Servo motor shaft, 2,000 rpm, 15.4 Nm peak, both directions. Datum: the motor's mounting face; z runs rearward.

- Customer's hub: clamps on 24 h6, from z −58 to 0; M8 centre thread to DIN 332.
- Front bearing: 25 mm bore, z 9 to 24, inner ring 33.6 mm outside. It locates the shaft both ways; a 1.2 mm DIN 471 ring holds it in front.
- Rotor: sheet packs with a 32 mm bore, z 32 to 87, with a key 4.8 mm wide and 1.8 mm high, its corners rounded by 0.4 mm. A 3 mm ring lies at each end. All go on from the rear.
- Rear bearing: 20 mm bore, z 93 to 107.
- Encoder: 10 mm bore, 18 mm deep, face at z 117, held by an M4 screw from behind.

A belt pulls 500 N sideways at z −29, and up to 200 N pushes inward. The shaft end is exposed to workshop air. We build 10,000 a year.

The rotor, rear bearing and encoder go on from the rear, so the diameters fall that way from a 40 mm collar at z 26 to 29. The collar backs the first rotor ring. Ahead of it a 31 mm shoulder meets the front bearing's inner ring and stays inside its 33.6 mm edge.

The steel is C45, turned from bar, with the seats ground between centres. The bearing seats are 0.01 mm over their bores and the rotor seat is 0.04 mm over. The encoder's stub is 9.98 mm, so the encoder slides on.

The retaining ring's groove, 23.9 mm across, is the deepest notch ahead of the front bearing. There 500 N × 38 mm gives 14 MPa in bending, which leaves ample room for the notch's effect.

A 5 mm keyway, 2 mm deep, opens to the rear so that the packs slide on. Peak torque alone would press the key's 1.2 mm of flat side inside the keyway with 15,400 / 15.2 / (1.2 × 55) = 15 MPa.

CAD program (build123d, mm):

```python
"""Shaft."""

from math import radians, tan
from build123d import *

FRONT_BEARING = (25, 52, 15, 33.6, 42.4, 7.9, 9)  # 6205-2RS
REAR_BEARING = (20, 47, 14, 28.6, 38.4, 7.9, 8)  # 6204-2RS
FRONT_BEARING_Z = 9
FRONT_SHOULDER_Z = FRONT_BEARING_Z + FRONT_BEARING[2]
REAR_BEARING_Z = 93
SNAP_BORE = 23.9
SNAP_GROOVE = 1.3
WAVE_Z = REAR_BEARING_Z + REAR_BEARING[2]
SHEET, SHEETS, STACK_Z = 0.5, 110, 32
STACK = SHEET * SHEETS
STACK_END_Z = STACK_Z + STACK
CORE_BORE = 32
KEY_W = 5
KEY_DEPTH = 2
BALANCE_T = 3
SHAFT_D, SHAFT_OUT, SHAFT_CHAMFER, STEP_CHAMFER = 24, 58, 1, 0.3
CENTRE_M, CENTRE_THREAD, CENTRE_SINK = 8, 19, 12
SEAT_GRIP, CORE_GRIP = 0.01, 0.04
FRONT_SHOULDER_D, REAR_SHOULDER_D, COLLAR_D, COLLAR_L = 31, 26, 40, 3
COLLAR_Z = STACK_Z - BALANCE_T
KEYWAY_Z, CORE_SEAT_END_Z = COLLAR_Z + 0.5, STACK_END_Z + BALANCE_T + 1
TAIL_D, STUB_D, STUB_L, STUB_PLAY, STUB_M, STUB_THREAD, STUB_SINK = 16, 10, 17, 0.02, 4, 10, 5.5
ENCODER_Z = 117
THREAD = {3: (0.5, 2.5), 4: (0.7, 3.3), 5: (0.8, 4.2), 8: (1.25, 6.8)}
UNDER = (Align.CENTER, Align.CENTER, Align.MAX)


def level(z):
    return Plane.XY.offset(z)


def outline(points, plane=Plane.XY):
    """A polygon; a third number rounds that corner."""
    if sum(a[0] * b[1] - a[1] * b[0] for a, b in zip(points, points[1:] + points[:1])) < 0:
        points = points[::-1]
    with BuildSketch(plane) as sketch:
        Polygon(*[p[:2] for p in points], align=None)
        for x, y, radius in (p for p in points if len(p) == 3):
            fillet(sketch.vertices().sort_by_distance((x, y, 0))[0], radius)
    return sketch.sketch


def section(*points):
    """Half a section through the axis, as (radius, z), to be revolved."""
    return outline(list(points), Plane.XZ)


def annulus(outside, bore, plane=Plane.XY):
    with BuildSketch(plane) as sketch:
        Circle(outside / 2)
        Circle(bore / 2, mode=Mode.SUBTRACT)
    return sketch.sketch


def drilled_depth(m, thread):
    return thread + 1.6 * THREAD[m][0]


def tapped_hole(m, thread):
    """Cutter for a blind tapped hole that goes down from z = 0, with its chamfer and drill point."""
    r, depth = THREAD[m][1] / 2, drilled_depth(m, thread)
    with BuildPart() as part:
        revolve(section((0, 0), (m / 2 + 0.2, 0), (m / 2, -0.2), (m / 2, -thread), (r, -thread), (r, -depth), (0, -depth - 0.6 * r)), Axis.Z)
    return part.part


def shaft_steps():
    """Diameter, start and end of each step, from the output end to the encoder's."""
    ends = [(SHAFT_D, 0), (FRONT_BEARING[0] + SEAT_GRIP, FRONT_SHOULDER_Z), (FRONT_SHOULDER_D, COLLAR_Z - COLLAR_L), (COLLAR_D, COLLAR_Z),
            (CORE_BORE + CORE_GRIP, CORE_SEAT_END_Z), (REAR_SHOULDER_D, REAR_BEARING_Z), (REAR_BEARING[0] + SEAT_GRIP, WAVE_Z + 1),
            (TAIL_D, ENCODER_Z), (STUB_D - STUB_PLAY, ENCODER_Z + STUB_L)]
    return [(d, start, end) for (d, end), start in zip(ends, [-SHAFT_OUT] + [z for _, z in ends])]


def step_chamfer(d):
    return SHAFT_CHAMFER if d == SHAFT_D else STEP_CHAMFER


points = []
for d, start, end in shaft_steps():
    r, c = d / 2, step_chamfer(d)
    points += [(r - c, start), (r, start + c)] if end <= COLLAR_Z else [(r, start)]
    points += [(r, end - c), (r - c, end)] if end >= COLLAR_Z else [(r, end)]
tail = ENCODER_Z + STUB_L
with BuildPart() as part:
    revolve(section((0, -SHAFT_OUT), *points, (0, tail)), Axis.Z)
    extrude(annulus(FRONT_SHOULDER_D, SNAP_BORE, level(FRONT_BEARING_Z)), -SNAP_GROOVE, mode=Mode.SUBTRACT)
    # A tapped 60 degree centre hole in each end
    for place, m, thread, sink in ((Pos(0, 0, -SHAFT_OUT) * Rot(180, 0, 0), CENTRE_M, CENTRE_THREAD, CENTRE_SINK), (Pos(0, 0, tail), STUB_M, STUB_THREAD, STUB_SINK)):
        with Locations(place):
            add(tapped_hole(m, thread), mode=Mode.SUBTRACT)
            Cone(0, sink / 2, sink / 2 / tan(radians(30)), align=UNDER, mode=Mode.SUBTRACT)
    # Keyway that clocks and drives the rotor packs, open to the rear
    start, end = KEYWAY_Z, CORE_SEAT_END_Z + KEY_W
    with BuildSketch(Plane.YZ.offset(CORE_BORE / 2 - KEY_DEPTH)):
        with Locations((0, (start + end) / 2)):
            SlotOverall(end - start, KEY_W, rotation=90)
    extrude(amount=KEY_DEPTH + 1, mode=Mode.SUBTRACT)

result = part.part
```
